A compression spring lifts a vertical slide, and this small block passes its force on. With two springs per machine, 120 are needed a year.

Datum: the axis of one M4 screw, where it leaves the slide's flat back. The screw reaches 7.5 out of that face. The spring is 12 across. Its axis is vertical, 8.5 behind the face, and its upper end lies 4 below the screw's axis at mid travel.

The spring's rate is 4.1 N/mm, and it is squeezed 16 at mid travel. The slide moves 5 either way. The spring must not wander sideways.

The block moves in a pocket that is 22 wide and 16.5 deep behind the face. Above the screw's axis there is 6 of room at the top of the travel. It is a dry, enclosed place.

At the bottom of its travel the spring is squeezed 21 mm and gives 86 N. Acting 8.5 from the face, that is 0.73 N·m on one screw. The block tips about its upper edge, 4 above the axis, so the screw sees about 180 N, little for an M4.

The block is 15 long, which covers the spring's far side at 14.5 and keeps 1.5 to the pocket's floor. It is 18 wide and 8 high over the seat.

Two cheeks, 2 deep, run down beside the spring. They stand 13 apart, so it has 0.5 on each side.

The blind M4 thread runs in from the face. I mill the block from 6061 plate. It stays bare, since nobody touches it and the place is dry.

The model, in OpenSCAD:

```openscad
// Spring lug. The spring's upper end sits between its cheeks.

$fn = 96;
eps = 0.01;

PITCH = 0.7;  // M4
SPRING_D = 12;
LUG_SIZE = [15, 18, 8];
LUG_CHEEK = 2;
LUG_SEAT = SPRING_D + 1;  // width between the cheeks

length = LUG_SIZE[0];
width = LUG_SIZE[1];
high = LUG_SIZE[2];

// Blind tapped hole down from z = 0 for a screw that goes in so far:
// the thread runs on 1.5 pitches, the drill 2 more.
module tap(m, pitch, engaged) {
    core = (m - pitch) / 2;
    thread = engaged + 1.5 * pitch;
    deep = thread + 2 * pitch;
    rotate_extrude()
        polygon([
            [0, eps], [m / 2, eps], [m / 2, -thread],
            [core, -thread], [core, -deep], [0, -deep - 0.6 * core]
        ]);
}

difference() {
    translate([-length, -width / 2, -high / 2 - LUG_CHEEK])
        cube([length, width, high + LUG_CHEEK]);

    // seat of the spring
    translate([-length - eps, -LUG_SEAT / 2, -high / 2 - LUG_CHEEK - eps])
        cube([length + 2 * eps, LUG_SEAT, LUG_CHEEK + eps]);

    rotate([0, 90, 0])
        tap(4, PITCH, 8);
}
```
